- Protects two braided lead jackets, 13.5 mm thick, that pass through a robot's shoulder joint. They bend out of a hollow aluminium stub and slide round its mouth and face as the arm swings 235 degrees.
- Datum: the stub's outer face, on the joint's axis.
- The stub's bore is 93.0 mm and 27 mm long, with a 3 mm chamfer at the mouth.
- On the face stand the two legs of a bracket, 112 mm apart inside. They lean inward by 6 mm over the next 15 mm of height.
- Wear over years of cycling; dry; no lubrication can be counted on.
- Quantity: 300 a year.

Braid on a bare aluminium edge would wear, so the liner must cover the bore, the mouth and the face in one piece. Acetal slides well dry and turns cleanly from tube.

The wall is 2 mm, which leaves an 89 mm passage. The outside is 93.08 mm, a light press of 0.08 in the stub. It runs 4 mm past the stub's inner end, so the jackets don't meet that edge either, even when the liner doesn't sit fully home.

A flange 110 mm across and 2 mm thick covers the face, just inside the bracket's legs. Because the legs lean inward over it, the liner can creep out by only about 3 mm, and it needs no screws in the jackets' way. That creep sets the length of the tube: if it ran only 1 mm past the stub, it could stop about 2 mm short of the stub's edge, and the jackets could rub on bare aluminium. With 4 mm, about 1 mm is still left past the edge. The arm that turns round it there is open to 111 mm across, so there is room. The mouth has a 3 mm chamfer where the jackets bend, and the inner end has one of 1.5 mm, where they bend again into the arm.

The model, in FreeCAD:

```python
"""J2 sleeve. Lines the bore and the face of the J2 stub, round which the lead jackets slide. It is pressed in, and the bracket's leaning legs keep it there.
z = 0 lies 5 mm inside the stub's outer face, on the back of its flange, and z points into the joint."""

import FreeCAD as App
import Part
from FreeCAD import Vector

LEAD_IN = 0.5
BEARING_BORE, BEARING_WIDTH = 100, 8
STUB_FLANGE = 5
STUB_MOUTH = 3
CHEEK_OUT = 78
LINER_T = 2
LINER_FLANGE = 110
ARM_HALF = 64
STUB_REACH = CHEEK_OUT - ARM_HALF  # from its flange to its bearing


def chamfered(section):
    points = []
    for k, (r, z, *size) in enumerate(section):
        corner = Vector(r, 0, z)
        if not size:
            points.append(corner)
            continue
        for j in (k - 1, k + 1):
            r2, z2 = section[j % len(section)][:2]
            direction = (Vector(r2, 0, z2) - corner).normalize()
            points.append(corner + direction * size[0])
    return points


def revolved(section):
    half = Part.Face(Part.makePolygon(section + [section[0]]))
    return half.revolve(Vector(0, 0, 0), Vector(0, 0, 1), 360)


def stub_bore(bore, width):
    return bore / 2 - min(4, width / 2 - 0.5)


LINER_R, LINER_END = stub_bore(BEARING_BORE, BEARING_WIDTH) + 0.04, STUB_REACH + BEARING_WIDTH + 4  # still past the stub when the liner has crept out by 3
LINER_SECTION = chamfered([(LINER_R - LINER_T, -STUB_FLANGE - LINER_T, STUB_MOUTH), (LINER_FLANGE / 2, -STUB_FLANGE - LINER_T, 1), (LINER_FLANGE / 2, -STUB_FLANGE), (LINER_R, -STUB_FLANGE, STUB_MOUTH - LEAD_IN),
                           (LINER_R, LINER_END, 0.3), (LINER_R - LINER_T, LINER_END, 1.5)])

liner = revolved(LINER_SECTION)

result = liner
Part.show(result)
```
